A belt turns our camera about its lens axis, and the camera body passes through the middle of the wheel. Design that wheel.

Datum: roll axis, z forward. A bearing's inner ring, 139.7 mm bore and 143.5 mm outside, ends at z = 6.2. Behind it is a hub whose front is at z = 4.4; together, wheel and hub must clamp this ring. The hub has M4 threads at (±55, ±24) and (0, 61). M4 screws for other parts pass at (±16, -59) and (58, ±9), and cables, in 15 mm holes, at (-56, ±9).

Fixed screw heads reach z = 9.9 at a radius of 80 mm. The belt is HTD 3M, 9 mm wide, centred at z = 16. The motor's pulley has 24 teeth and must be geared down 7:1.

The camera body is 86 x 104 mm with 8 mm corners. Peak torque is 4 N m, outdoors. Ten a year.

Seven times 24 gives 168 teeth, about 160 mm over the tips. No stock pulley has a camera-sized window, so I mill it from 6061. The belt pulls with only 4 / 0.080 = 50 N, which aluminium carries easily. Hard anodising protects the teeth from wear. The spigot is masked: it has only 0.04 mm of play in the ring, and a coat 0.05 mm thick would add 0.05 mm to its diameter.

The teeth are 10 mm wide and start at z = 11, about 1 mm clear of the fixed screw heads. Behind them, a 143.2 mm shoulder presses on the inner ring. A 1.5 mm spigot centres the wheel in the ring's bore and stops 0.3 mm short of the hub, so the screws clamp the ring.

The window is 88 x 106 mm, 1 mm clear of the camera on each side. At its corners, 4.6 mm of metal remains inside the spigot.

An HTD groove is round. I drill 168 holes of 1.85 mm in the solid, then mill the rim down to open them and round the tips to 0.35 mm. This needs no gear cutter.

CAD program (FreeCAD, mm):

```python
"""Roll wheel. Its spigot centres it in the bearing's inner ring, which it clamps to the hub."""

import FreeCAD as App
import Part
from FreeCAD import Vector
import math

CLEAR = {2.5: 2.9, 3: 3.4, 4: 4.5, 5: 5.5, 6: 6.6}
ROLL_BEARING = (139.7, 152.4, 6.35)
BELT_PITCH = 3
BELT_LAND = 0.38
GROOVE_D = 1.85
GROOVE_SINK = 0.35
TIP_R = 0.35
ROLL_TEETH = 168
TEETH_AT, TEETH_W = 5, 10  # start, ahead of ROLL_FRONT, and width
ROLL_FRONT = 6
ROLL_SPIGOT = 1.5
ROLL_WHEEL_SCREWS = [(x, y) for x in (-55, 55) for y in (-24, 24)]
HUB_WINDOW = (88, 106, 9)
CAMERA = (86, 104, 210)
SLED_T = 14
SLED_SCREW = 16
WEIGHT_AT = 58
WEIGHT_SCREW = 9


def polar(r, angle):
    return Vector(r * math.cos(angle), r * math.sin(angle), 0)


def both_sides(points):
    return [(side * x, y) for side in (1, -1) for x, y in points]


def disc(d, start, end):
    return Part.makeCylinder(d / 2, end - start, Vector(0, 0, start))


def oblong(w, h, r, start, end):
    box = Part.makeBox(w, h, end - start, Vector(-w / 2, -h / 2, start))
    return box.makeFillet(r, [e for e in box.Edges if e.BoundBox.ZLength > 1])


def pitch_r(teeth):
    return teeth * BELT_PITCH / (2 * math.pi)


def tip_d(teeth):
    return 2 * (pitch_r(teeth) - BELT_LAND)


def toothed(teeth):
    """The HTD form: round grooves that run out into the radii of the teeth's tips."""
    tip_r = tip_d(teeth) / 2
    groove_at = tip_r - GROOVE_SINK
    radius_at = tip_r - TIP_R
    reach = GROOVE_D / 2 + TIP_R  # from a groove's centre to the centre of a tip's radius
    a = math.acos((groove_at ** 2 + radius_at ** 2 - reach ** 2) / (2 * groove_at * radius_at))
    centre = polar(radius_at, a)
    to_groove = Vector(groove_at, 0, 0) - centre
    to_groove.normalize()
    to_middle = to_groove + polar(1, a)
    to_middle.normalize()

    groove_end = centre + to_groove * TIP_R
    radius_middle = centre + to_middle * TIP_R
    tip_start = polar(tip_r, a)
    low_end, low_middle, low_tip = [Vector(p.x, -p.y, 0) for p in (groove_end, radius_middle, tip_start)]
    one_pitch = [
        (low_tip, low_middle, low_end),
        (low_end, Vector(groove_at - GROOVE_D / 2, 0, 0), groove_end),
        (groove_end, radius_middle, tip_start),
        (tip_start, polar(tip_r, math.pi / teeth), polar(tip_r, 2 * math.pi / teeth - a)),
    ]
    edges = []
    for k in range(teeth):
        turn = App.Rotation(Vector(0, 0, 1), 360 * k / teeth)
        for arc in one_pitch:
            edges.append(Part.Arc(*[turn.multVec(p) for p in arc]).toShape())
    return Part.Face(Part.Wire(edges))


ROLL_NIP = 0.2  # the bearing's inner ring ends so far ahead of ROLL_FRONT
ROLL_FACE = ROLL_FRONT + ROLL_NIP
HUB_FRONT, HUB_SHOULDER = ROLL_FACE - ROLL_SPIGOT - 0.3, ROLL_BEARING[0] + 3.5
ROLL_WHEEL_FRONT, SLED_AT = ROLL_FRONT + TEETH_AT + TEETH_W, -CAMERA[1] / 2 - SLED_T / 2
SLED_SCREWS = both_sides([(SLED_SCREW, SLED_AT)])
WEIGHT_SCREWS = [(WEIGHT_AT, -WEIGHT_SCREW), (WEIGHT_AT, WEIGHT_SCREW)]
ROLL_WHEEL_HOLES = [
    (ROLL_WHEEL_SCREWS + [(0, -SLED_AT + 2)] + SLED_SCREWS + WEIGHT_SCREWS, CLEAR[4]),
    ([(-56, -9), (-56, 9)], 15),
]

teeth = toothed(ROLL_TEETH)
teeth.translate(Vector(0, 0, ROLL_FRONT + TEETH_AT))
part = teeth.extrude(Vector(0, 0, TEETH_W))
part = part.fuse(disc(HUB_SHOULDER, ROLL_FACE, ROLL_FRONT + TEETH_AT))
part = part.fuse(disc(ROLL_BEARING[0] - 0.04, ROLL_FACE - ROLL_SPIGOT, ROLL_FACE))
part = part.cut(oblong(*HUB_WINDOW, HUB_FRONT, ROLL_WHEEL_FRONT))
for points, d in ROLL_WHEEL_HOLES:
    for x, y in points:
        depth = ROLL_WHEEL_FRONT - ROLL_FACE + ROLL_SPIGOT
        part = part.cut(Part.makeCylinder(d / 2, depth, Vector(x, y, ROLL_WHEEL_FRONT - depth)))

result = part
Part.show(result)
```
